- This part carries refrigerant from a small front coil back to the outer of two main coils in an air-cooled condenser.
- Datum: the outer end face of a bush that closes the small coil's header. The bush is 8 mm long, with a 12.1 mm bore.
- On the same axis, 22 mm out, stands the inner coil's upright header, 32 mm outside and 26 inside. The part must pass through both its walls without opening into it, and that header's own flow must still get past.
- At 56 mm stands the outer coil's header, of the same size. The part must open into it.
- All header holes are 12.1 mm.
- In both upright headers the ends of the coil's flat tubes, 2 mm thick and 16 mm apart, reach into the bore to 3.5 mm short of its axis. The part passes midway between the top two. The inner header's flow leaves at its foot.
- Pressure: 41.5 bar. Every joint is made in one furnace braze of the aluminium condenser.
- Yearly need: 2,000.

A straight piece of tube does the whole job. It is 6063 aluminium, 12 mm outside and 10 inside, sawn to 53 mm and deburred. It goes through the furnace with the condenser and is aged afterwards to regain strength.

The length follows from the joints. The tube fills all 8 mm of the bush, crosses the inner header and ends 2 mm inside the bore of the outer one. As that bore is round, the end stands out 2 mm above and below, but only 0.5 mm at its sides: it lies 13 − 2 = 11 mm from the header's axis, and the wall there √(13² − 6²) = 11.5 mm. Filler may reach the rim at the sides, but a fillet cannot close a 10 mm mouth.

The 1 mm wall carries 4.15 × 10 / 2 = 21 MPa. Where it crosses the 26 mm header bore, a 12 mm tube leaves about 230 mm² beside it, but the half on the coil's side lies between the ends of two flat tubes. The other half, 115 mm², is open. That is about 1.5 times the tube's own 79 mm² passage, and only the topmost flat tube's flow has to get past, so it does not choke the header. The 0.1 mm difference to the holes is the gap for the filler.

The part in build123d (millimetres):

```python
"""Long crossover. It runs along z from the bush's inner end, z = 0, toward the outer header; the brief's datum lies at z = 8."""

from build123d import *

PLATE = 2
SLAB_X = (-152, -118)
TUBE_T = 2
FIN_H = 14
TUBE_PITCH = FIN_H + TUBE_T
HEADER_BORE = 26
CROSSOVER = (12, 10)
WING_X = -39
WING_TUBES = 6
WING_BUSH_L = 8
WING_W = WING_TUBES * TUBE_PITCH + FIN_H + 2 * PLATE
CUT = Mode.SUBTRACT


def rounds(places, d, span, mode=Mode.ADD):
    """A cylinder at each place, between two values along its axis."""
    with Locations(*places), Locations((0, 0, sum(span) / 2)):
        Cylinder(d / 2, abs(span[1] - span[0]), mode=mode)


ORIGIN = [Location()]


def ring(outer, bore, length):
    with BuildPart() as part:
        rounds(ORIGIN, outer, (0, length))
        rounds(ORIGIN, bore, (0, length), CUT)
    return part.part


slab = SLAB_X[0]

result = ring(*CROSSOVER, WING_X - WING_W / 2 + WING_BUSH_L - slab - HEADER_BORE / 2 + 2)
```
